A spray nozzle sits in the side wall of a window cleaning robot, and its hose arrives at right angles. This part joins them and holds the nozzle at the right angle to the glass.

Datum: where hose and nozzle axes cross. The hose, silicone, 2.5 mm bore and 4.5 mm outside, comes in along x and ends at x = 5.5. The nozzle points along z. The wall reaches from z = 5.3 to 7.5; base and cover each take half of a hexagonal hole, 8.1 mm across flats. Nothing may stand further out than z = 8.8.

The nozzle has a 5.08 mm stem, 5 mm long, with an O-ring of 2.5 x 1.5 mm on a 2.6 mm neck at its inner end. Its head is 6 mm across, 1.6 mm thick, with a flat 2.5 mm off axis that must face the glass, at -y. A moulding stub of up to 0.5 mm sits on the head's side, at x. Users pull the nozzle out with pliers to clean it.

Pressure is 0.6 bar. 200,000 a year.

The part is an elbow in acetal, which stands cleaning liquid and is tough enough for a hose tail. It is injection-moulded, and two side pins form the bores that meet inside.

A hexagon of 8 mm sits in the wall, so the elbow can't turn and spoil the spray's angle. A collar inside the wall and a 10.8 mm flange outside hold it lengthwise. It is laid in the base's half of the hole, and the cover shuts it in without a screw. The flange ends at z = 8.4, within the limit.

The nozzle's head sinks into a pocket with the same flat, so it goes in only one way round. The pocket is widened at both sides for the moulding stub. A 3 mm slot across the flange lets pliers reach the head. The O-ring's grip is enough to hold the nozzle: 0.6 bar on a 5.15 mm bore pushes with 1.2 N. The bore is 0.07 mm wider than the stem. A bore of 5 mm would be 0.08 mm tighter than the stem and jam the nozzle, and pliers, which reach only 0.75 mm of the head's height, couldn't be counted on to pull it out. At 5.15 mm the O-ring is still squeezed by 15%.

The hose tail is 3.1 mm thick with a small barb, which stretches the 2.5 mm hose.

The part in CadQuery (millimetres):

```python
"""Nozzle holder. An elbow: the hose tail along X, the nozzle's socket along Z. The head's pocket keys it; the slot is for pliers"""

import math
import cadquery as cq

FINE_DRAFT = 0.6
WALL = 2.2
GATE_SINK = 0.5
BODY = 220.0
BARB_D = 3.1
BARB_BORE = 1.2
NOZZLE_LINE_Y = 102.5
NOZZLE_FACE = 109.2
NOZZLE_D = 5.0
HOLDER_HEX = 8.0
HOLDER_FACE = 110.9
NOZZLE_HEAD_D = 6.0
NOZZLE_FLAT = 2.5
TEE_ARM = 9.0


def level(z):
    return cq.Workplane("XY", origin=(0, 0, z))


def barb(x0, length):
    """A barbed hose tail along X from x0 on, without its bore."""
    r, tip = BARB_D / 2, x0 + length
    return (
        cq.Workplane("XZ")
        .polyline([(x0, 0), (x0, r), (tip - 2.4, r - 0.05), (tip - 2.2, r + 0.15), (tip, r - 0.3), (tip, 0)])
        .close()
        .revolve(360, (0, 0, 0), (1, 0, 0))
    )


def nozzle_head(z0, z1, play=0.0):
    """The flat faces the glass."""
    r, flat = NOZZLE_HEAD_D / 2 + play, -NOZZLE_FLAT - play
    x = math.sqrt(r**2 - flat**2)
    return level(z0).moveTo(x, flat).threePointArc((0, r), (-x, flat)).close().extrude(z1 - z0)


seat, face, wall_out = NOZZLE_FACE - NOZZLE_LINE_Y, HOLDER_FACE - NOZZLE_LINE_Y, BODY / 2 - NOZZLE_LINE_Y
wall_in = wall_out - WALL - 0.35

body = (
    cq.Workplane("XZ")
    .polyline([
        (0, -2.2), (2.2, -2.2), (3.7, 0.6), (3.7, wall_in - 1.2),
        (5.4, wall_in - 1.2), (5.4, wall_in), (0, wall_in),
    ])
    .close()
    .revolve(360, (0, 0, 0), (0, 1, 0))
    .union(level(wall_in).polygon(6, HOLDER_HEX / math.cos(math.pi / 6)).extrude(wall_out + 0.05 - wall_in))
    .union(level(wall_out + 0.05).circle(10.8 / 2).extrude(face - wall_out - 0.05))
    .union(barb(1, TEE_ARM + 1))
)

tail = TEE_ARM + 2
tail_bore = (
    cq.Workplane("XZ")
    .polyline([
        (tail, 0), (tail, BARB_BORE / 2),
        (0, BARB_BORE / 2 - tail * math.tan(math.radians(FINE_DRAFT))), (0, 0),
    ])
    .close()
    .revolve(360, (0, 0, 0), (1, 0, 0))
)

gate_room = level(seat).rect(NOZZLE_HEAD_D + 2 * GATE_SINK + 0.1, 1.6).extrude(face - seat)

result = (
    body.cut(tail_bore)
    .cut(nozzle_head(seat, face, 0.1).union(gate_room))  # with room for the nozzle's gate
    .cut(level(wall_out + 0.05).rect(12, 3).extrude(face - wall_out - 0.05))
    .cut(level(seat).circle((NOZZLE_D + 0.15) / 2).extrude(-5.2))  # 0.07 wider than the nozzle's stem, so that only the O-ring grips
    .cut(level(-0.8).circle(2 / 2).extrude(seat - 5.2 + 0.8))
)
```
